Before a run, a robot purges its nozzle into a waste cup. The cup has to stand in the same place on the cell's table every time, and an operator lifts it out with one hand to empty it.

- Cup: plastic, 72 across, 170 high, flat bottom, up to about 1 kg when full.
- Table: flat aluminium with one M6 thread under the cup's centre.
- The cup must stand level and not tip when a sleeve brushes it.
- Drips of one-part sealant cure on whatever they hit and have to peel off.
- 50 a year.

Cured sealant bonds poorly to acetal, so drips peel off, and acetal turns cleanly. The holder is a round socket, 80 across and 24 high, with a wall of 3.7.

The bore is 72.6, which gives the cup 0.3 all round: loose enough to lift out with one hand, close enough to stand in the same place. It holds the lowest 16 mm of the cup, and a chamfer at the mouth guides it in.

The cup stands on a ring-shaped floor at 8 mm. Inside that ring a recess, 24 across, goes down to a web of 2.5 with one 6.6 hole. A wide M6 washer and a low button head fit there and end at 7.4, which is 0.6 under the cup. A web of 3 leaves only 0.1, and that is too little: such a washer is 1.6 thick but may be 1.8, which lifts the head to 8.1, and the cup then rocks on the screw. With the web of 2.5 the head ends at 7.6 at most, and the cup stands level on the floor. One central screw is enough, since a round holder may face any way.

The model, in OpenSCAD:

```openscad
// Cup holder, with Z = 0 on the table.

$fn = 180;

CUP_D = 72;
CUP_WEB = 2.5;  // keeps the screw's head under the cup, even on a washer of 1.8

rotate_extrude()
    polygon([
        [3.3, 0],
        [CUP_D / 2 + 4, 0],
        [CUP_D / 2 + 4, 24],
        [CUP_D / 2 + 1.3, 24],
        [CUP_D / 2 + 0.3, 23],
        [CUP_D / 2 + 0.3, 8],
        [12, 8],
        [12, CUP_WEB],
        [3.3, CUP_WEB]
    ]);
```
